- What it does: keep a metal thumb splint in line along the back of a glove's thumb.
- Splint: 2.5 mm thick. Distances run from its wrist end.
- It is bent by hand around 22 mm, and again at a waist that begins at 80 mm. Both places must stay free.
- Between them it tapers from 14 mm to 6 mm wide.
- Behind 22 mm it widens to 22 mm. The leg beyond the waist is 10 mm wide.
- The splint creeps lengthwise a little whenever it is bent.
- The thumb's back, which carries this part, is 1.5 mm leather. The wearer's thumb lies on the other side.
- One per glove, 200 a year.

The splint has to be guided but not gripped, because it moves lengthwise when it is set. A flat sleeve of 0.5 mm cloth does this and adds little under the thumb. It is laser-cut as one strip, folded round at both edges and closed by a seam along the middle of one face, away from the splint's edges.

It is 47 mm long and covers the splint from 33 to 80 mm. It therefore ends where the waist begins. At the other end it starts 11 mm ahead of the root, where the bend is sharpest, and the soft cloth follows what spreads under it.

Inside it measures 16.5 mm across the folds. The splint is about 12.5 mm wide at the sleeve's rear end, so 2 mm is free on each side. The 10 mm tip passes through easily, but the 22 mm rear does not, so the sleeve goes on from the tip before the splint is riveted.

CAD program (CadQuery, mm):

```python
"""Splint pocket. X runs across the splint and Y along it; Y = 0 is the sleeve's middle, 56.5 mm from the splint's wrist end. The seam is underneath, on the leather's side."""

import cadquery as cq

SPLINT_T = 2.5
SPLINT_W = 14
CLOTH = 0.5
LONG_POCKET = 47
SEAM_GAP = 0.2

middle = cq.Workplane("XZ", origin=(-SEAM_GAP / 2, 0, CLOTH + SPLINT_T / 2))

sleeve = middle.slot2D(SPLINT_W + SPLINT_T + 2 * CLOTH, SPLINT_T + 2 * CLOTH).extrude(LONG_POCKET / 2, both=True)
cavity = middle.slot2D(SPLINT_W + SPLINT_T, SPLINT_T).extrude(LONG_POCKET / 2, both=True)
seam = cq.Workplane("XY", origin=(-SEAM_GAP / 2, 0, CLOTH / 2)).box(SEAM_GAP, LONG_POCKET, 2 * CLOTH)

result = sleeve.cut(cavity).cut(seam)
```
